Between a soft pouch cell and the roof of its bay in a small quadcopter there is a gap of 0.7 mm, which has to be filled so that the cell neither rattles in flight nor rubs on a screw. The cell is 20 x 27 mm, centred at y 2.15 mm from the body's centre; the roof's flat part is 14.4 mm wide between two lower shelves and ends at y 14.5, and a 2.7 mm screw head comes through it at (-5.2, 12.6), down to 0.65 mm above the cell. Whatever fills it must stay in place while cells are changed by hand, up to 40 °C, in 200,000 craft a year.

A rattling pouch wears through, so the filler has to press lightly on a wide area and still let it swell. Soft foam, 1 mm thick when free, is squeezed by 30% in the 0.7 mm gap.

The pad is 14 x 24 mm. Its width leaves 0.2 mm to the shelf on each side. Centred over the cell, it ends at y 14.15, just short of the roof's edge, and so covers the whole screw head, whose far side is at y 13.95.

The corners are rounded to 1 mm, so that they don't lift when a cell is pushed in. A flat outline like this is die cut from self-adhesive sheet and stuck to the roof, where it stays when the cell comes out.

The model, in build123d:

```python
"""Cell pad, drawn about its own centre, which lies at x 0, y 2.15 in the body. z = 0 is the face toward the cell; the top sticks to the roof."""

from build123d import *

PAD = (14, 24)
PAD_FREE = 1
PAD_R = 1  # corners


def foam(length, width, thickness):
    with BuildPart() as pad:
        with BuildSketch():
            RectangleRounded(length, width, PAD_R)
        extrude(amount=thickness)
    return pad.part


result = foam(*PAD, PAD_FREE)
```
